Three planets drive this rotating carrier, which passes their torque to the sun gear of the next stage. Stations are forward from the front face of the planets' thrust washers.

- Planets turn on 7 mm pins, 18 mm long, on a 12.3 mm radius at 120°. Their mid-plane is at −6.1. A fixed thrust ring at −12.3 leaves no room behind them.
- The next sun has a 19-tooth spline, module 0.6, 11.8 mm over its tips, from +0.9 to a shoulder at +14.3.
- A fixed-position bush, 15 mm bore, flange face at +6.8, runs forward to +14.9. It only steadies the carrier: the sun must be free to find the middle of its own four planets.
- Torque 32.4 N m both ways; 1,778 rpm.
- Ring gear teeth surround it at 40.2 mm diameter.
- 1,000 a year, in grease.

Each pin takes 32.4/(3 × 0.0123) = 880 N at 6.1 mm from the carrier, a bending stress of about 160 MPa in a 7 mm pin. Pins held at one end are therefore enough, and a second cheek can be left out.

The carrier is a disc with a hub, turned from 42CrMo4 bar. The disc is 6.5 mm thick, so the pins get 6 mm of press fit, in holes of 6.97 mm reamed in one set-up. At 36 mm diameter it leaves 2.2 mm outside the pins and clears the ring's teeth by 2.1 mm.

The sun's socket is broached right through, and the hub ends at +14.3, where the sun's shoulder rests. The hub is 14.85 mm across. Its 0.15 mm play in the bush lets the sun centre itself. The wall over the spline is 1.4 mm, and at full torque it sees at most 88 MPa in shear.

The model, in CadQuery:

```python
"""First carrier, with z forward from its rear face, which lies on the brief's datum.

Stations in the code count from the rear face of the whole spindle: the brief's zero is at 332.1.
"""

import math
import cadquery as cq

TIGHT = 0.03  # reamed seats of pins
LEAD = 0.5  # lead-in of bores and spigots
EDGE = 0.3  # broken outer edges
MODULE = 0.6
PRESSURE_ANGLE = 20
BACKLASH = 0.04
RING_TEETH = 69
FIRST_TEETH = 28
SUN_TEETH = 19
FIRST_ORBIT_R = MODULE * (RING_TEETH - FIRST_TEETH) / 2
FIRST_ANGLES = (0, 120, 240)
PIN_D = 7
FIRST_WASHER_T = 1
SECOND_WASHER_T = 0.5
PLANET_PLAY = 0.1
FIRST_FACE = 10
FIRST_PLANET_AT = 321
SECOND_PLANET_AT = 347.75
SUN_STUB_D = 11.8
FIRST_CARRIER_D = 36
CARRIER_HUB_D = 15
CARRIER_FACE = 338.6
CARRIER_AT = FIRST_PLANET_AT + FIRST_FACE + PLANET_PLAY + FIRST_WASHER_T
POSTS_AT = SECOND_PLANET_AT - PLANET_PLAY - SECOND_WASHER_T
CARRIER_END = POSTS_AT - 0.75


class Teeth:
    """Involute teeth, the first on +x. An inner gear or spline is given by the broach that cuts it."""

    def __init__(self, count, shift, root_d, tip_d, thinner):
        self.count = count
        self.shift = shift
        self.root_d = root_d
        self.tip_d = tip_d
        self.thinner = thinner


def hobbed(count, tip_d, shift=0.0):
    return Teeth(count, shift, MODULE * (count - 2.5 + 2 * shift), tip_d, BACKLASH)


def socket_for(teeth, play=0.2):
    return Teeth(teeth.count, teeth.shift, round(teeth.root_d + 0.46, 1), teeth.tip_d + play, 0)


SUN = hobbed(SUN_TEETH, SUN_STUB_D)
SUN_SOCKET = socket_for(SUN)


def polar(radius, degrees):
    return radius * math.cos(math.radians(degrees)), radius * math.sin(math.radians(degrees))


def flank(teeth):
    """Radius and half angle of a tooth, from its root to its tip."""
    alpha = math.radians(PRESSURE_ANGLE)
    pitch_r = MODULE * teeth.count / 2
    base_r = pitch_r * math.cos(alpha)
    thick = MODULE * (math.pi / 2 + 2 * teeth.shift * math.tan(alpha)) - teeth.thinner
    points = []
    for r in (base_r, (base_r + teeth.tip_d / 2) / 2, teeth.tip_d / 2):
        roll = math.acos(base_r / r)
        points.append((r, math.degrees(thick / 2 / pitch_r + math.tan(alpha) - alpha - math.tan(roll) + roll)))
    return [(teeth.root_d / 2, points[0][1])] + points


def toothed(teeth):
    side, step = flank(teeth), 360 / teeth.count
    root, foot = side[0]
    wheel = cq.Workplane("XY").moveTo(*polar(root, -foot))
    for k in range(teeth.count):
        mid = k * step
        up = [polar(r, mid - half) for r, half in side]
        down = [polar(r, mid + half) for r, half in reversed(side)]
        wheel = (
            wheel.lineTo(*up[1])
            .threePointArc(up[2], up[3])
            .lineTo(*down[0])
            .threePointArc(down[1], down[2])
            .lineTo(*down[3])
            .threePointArc(polar(root, mid + step / 2), polar(root, mid + step - foot))
        )
    return wheel.close()


FIRST_PINS = [polar(FIRST_ORBIT_R, a) for a in FIRST_ANGLES]

carrier = (
    cq.Workplane("XY")
    .circle(FIRST_CARRIER_D / 2)
    .extrude(CARRIER_FACE - CARRIER_AT)
    .edges("%CIRCLE")
    .chamfer(LEAD)
    # its hub has play in the bush, so that the sun finds the middle of its four planets
    .faces(">Z")
    .workplane(origin=(0, 0, 0))
    .circle((CARRIER_HUB_D - 0.15) / 2)
    .extrude(CARRIER_END - CARRIER_FACE)
    .faces(">Z")
    .edges()
    .chamfer(EDGE)
    .faces("<Z")
    .workplane(origin=(0, 0, 0))
    .pushPoints(FIRST_PINS)
    .cskHole(PIN_D - TIGHT, PIN_D - TIGHT + 2 * EDGE, 90)
    .cut(toothed(SUN_SOCKET).extrude(CARRIER_END - CARRIER_AT))
)

result = carrier
```
